- Fixed middle of a lamp's lowest pivot. Datum: the pivot's centre; z runs along its level axis toward the clamping lever.
- A 15.9 mm post comes from below and ends 8 mm from the axis.
- Two cheeks turn against it, their faces at z = ±13.5. Each has a conical nose, which ends at z = ±9.5, in a brass liner. The liner's outside is 26.5 mm across at z = ±13 and narrows inward at 15° a side for 3.4 mm.
- An axial clamp force of 1,320 N; friction up to 15 N m.
- A 5 mm stop pin on the lever side, at radius 7.3 mm, reaches in to z = 5.3. Seen from the lever, it must stop at 250° and 275°, counted anticlockwise from the post. It may press with 1,800 N.
- A 7.2 mm tube lies on the axis. A 4.3 mm lead comes up the post, winds round the tube, and leaves at the -z end.
- 2,000 a year.

Everything here is round about one axis except the post's socket and the stop, so the part is turned from 28.575 mm bright S235 bar, 26 mm long, and then milled.

Each end has a 15° cone, 26.5 mm at the mouth and 4 mm deep, so neither the 3.4 mm liner nor the nose bottoms.

The lead gets an 18 mm chamber, open at the -z end. Round the tube that leaves a ring 5.4 mm wide for the 4.3 mm lead. The chamber ends 3.5 mm past the middle; beyond it a 7.3 mm hole carries the tube.

The stop slot is 5.4 mm wide and 4.2 mm deep, which clears the pin's end by 0.5 mm and leaves 1.3 mm above the chamber. At 1,800 N the pin presses its wall with 1,800 / (5 × 3.7) = 97 MPa.

The 16 mm socket overlaps the post by 3.8 to 6.3 mm, for brazing. An 11 mm passage joins socket and chamber. The cones stay free of paint for friction and earth.

The part in CadQuery (millimetres):

```python
"""Foot barrel."""

from math import cos, degrees, radians, sin, tan
import cadquery as cq

LEAN_RANGE = (-5, 20)
ROD_PITCH = 44
MOUTH_D = 11
STEM_SOCKET = 16
PIN_D = 5
EDGE, SEAT_PLAY = 0.3, 0.1
CHEEK_D = 31
CHEEK_T = 17
BARREL_D, SEAM = 28.575, 0.5  # bright bar; the gap to each cheek
CONE_D, CONE_ANGLE, CONE_L = 26.5, 15, 4  # at the barrel's end; too steep to stick
BARREL_FLOOR = 8
PASSAGE_FLOOR = 5.5
CHAMBER_D, CHAMBER_END, WIRE_EDGE = 18, 3.5, 0.6  # the lead's room ends so far past the barrel's middle
GUIDE_D = 7.2
STOP_AT = 7.3
SLOT_W = 5.4
SLOT_DEPTH = 4.2
BARREL_L = ROD_PITCH - CHEEK_T - 2 * SEAM


def cone_d(depth):
    """The barrel's cone, so far inside its end."""
    return CONE_D - 2 * depth * tan(radians(CONE_ANGLE))


def slot_arc(first, last):
    """Angles of a slot's end centres, such that the stop pin meets its ends at those two angles."""
    short = degrees((SLOT_W - PIN_D) / 2 / STOP_AT)
    return first + short, last - short


FOOT_SLOT = slot_arc(*[270 - a for a in LEAN_RANGE[::-1]])


def polar(radius, angle):
    return radius * cos(radians(angle)), radius * sin(radians(angle))


def cut_socket(body, d, floor):
    """A tube's socket toward +x, and the passage from its floor into the lead's chamber."""
    for across, start in (d, floor), (MOUTH_D, PASSAGE_FLOOR):
        body = body.cut(cq.Workplane("YZ").workplane(offset=start).circle(across / 2).extrude(CHEEK_D))
    return body


socket = STEM_SOCKET
first, last = FOOT_SLOT

end = BARREL_L / 2
cone_floor = end - CONE_L
bore_r = (GUIDE_D + SEAT_PLAY) / 2

barrel = (
    cq.Workplane("XZ")
    .polyline([
        (bore_r, CHAMBER_END),
        (bore_r, cone_floor),
        (cone_d(CONE_L) / 2, cone_floor),
        (CONE_D / 2, end),
        (BARREL_D / 2 - EDGE, end),
        (BARREL_D / 2, end - EDGE),
        (BARREL_D / 2, -end + EDGE),
        (BARREL_D / 2 - EDGE, -end),
        (CONE_D / 2, -end),
        (cone_d(CONE_L) / 2, -cone_floor),
        (CHAMBER_D / 2 + WIRE_EDGE, -cone_floor),
        (CHAMBER_D / 2, -cone_floor + WIRE_EDGE),
        (CHAMBER_D / 2, CHAMBER_END),
    ])
    .close()
    .revolve(360, (0, 0, 0), (0, 1, 0))
)

inner, outer = STOP_AT - SLOT_W / 2, STOP_AT + SLOT_W / 2
stop_slot = (
    cq.Workplane("XY", origin=(0, 0, cone_floor))
    .moveTo(*polar(inner, first))
    .threePointArc(polar(inner, (first + last) / 2), polar(inner, last))
    .tangentArcPoint(polar(outer, last), relative=False)
    .tangentArcPoint(polar(outer, first), relative=False)
    .tangentArcPoint(polar(inner, first), relative=False)
    .close()
    .extrude(-SLOT_DEPTH)
)

result = cut_socket(barrel.cut(stop_slot), socket, BARREL_FLOOR)
```
